A drag chain stands upright beside a machine column and wants to lean away when the column stops hard. Give it something to lean on.

Your only fixing is the rear edge of the column's cheek, a flat strip 12 mm wide with two M4 threads on its centreline, 50 mm apart. From that centreline the chain lies 28 to 84 mm outward. From the strip's face it lies 5 to 47 mm forward. This stretch of chain doesn't roll. It may push with 50 N outward or to the rear. Stay within 50 mm above the midpoint of the threads, where a cable sleeve begins. Indoors, and people brush past it. 60 a year.

The chain can go two ways, to the rear and outward, so two faces are enough: an L of 3 mm steel sheet with one bend. It needs no strap, and the chain can still be lifted out forwards.

The long leg lies on the strip and runs behind the chain, 5 mm clear. It is 95 mm long. The lip then stands 2 mm outside the chain and turns 24 mm forward, covering 16 mm of the chain's side. The height is 80 mm, which stays below the sleeve.

A rearward push of 50 N at the chain's middle, 56 mm from the screws, makes 2.8 N m. On the 71 mm of height left beside the two 4.5 mm holes, 3 mm thick, that is 26 MPa.

DC01 cut by laser and bent once on the brake suits 60 a year. It is tumbled before powder coating, since sleeves and chain rub on its edges. Tumbling only dulls them, though: square corners would still catch people who brush past, above all the lip's two, which stand outside the chain. So all four corners of the sheet are rounded to 5 mm in the laser's cut.

CAD program (CadQuery, mm):

```python
"""Chain guide. x points forward from the strip's face, and z up from the midpoint of the threads.

Outward is -y; y = 0 is the strip's inner edge, 6 mm inward of its centreline.
"""

import cadquery as cq

CLEAR = {3: 3.4, 4: 4.5, 5: 5.5, 6: 6.6, 8: 9}
PLATE = 12
BEND_R = 2
GUIDE_H = 80
GUIDE_L = 95
GUIDE_LIP, GUIDE_HOLES, GUIDE_T = 24, 50, 3
GUIDE_R = 5  # corners of the sheet, since people brush past

inner_r = max(BEND_R, GUIDE_T)
outer_r = inner_r + GUIDE_T

guide = (
    cq.Workplane("XY", origin=(0, 0, -GUIDE_H / 2))
    .lineTo(0, GUIDE_T + inner_r - GUIDE_L)
    .tangentArcPoint((inner_r, -inner_r))
    .lineTo(GUIDE_LIP - GUIDE_T, GUIDE_T - GUIDE_L)
    .lineTo(GUIDE_LIP - GUIDE_T, -GUIDE_L)
    .lineTo(inner_r, -GUIDE_L)
    .tangentArcPoint((-outer_r, outer_r))
    .lineTo(-GUIDE_T, 0)
    .close()
    .extrude(GUIDE_H)
    .edges("|X and >Y").fillet(GUIDE_R)  # on the strip
    .edges("|Y and >X").fillet(GUIDE_R)  # on the lip
)

holes = (
    cq.Workplane("YZ", origin=(0, -PLATE / 2, 0))
    .pushPoints([(0, -GUIDE_HOLES / 2), (0, GUIDE_HOLES / 2)])
    .circle(CLEAR[4] / 2)
    .extrude(-GUIDE_T)
)

result = guide.cut(holes)
```
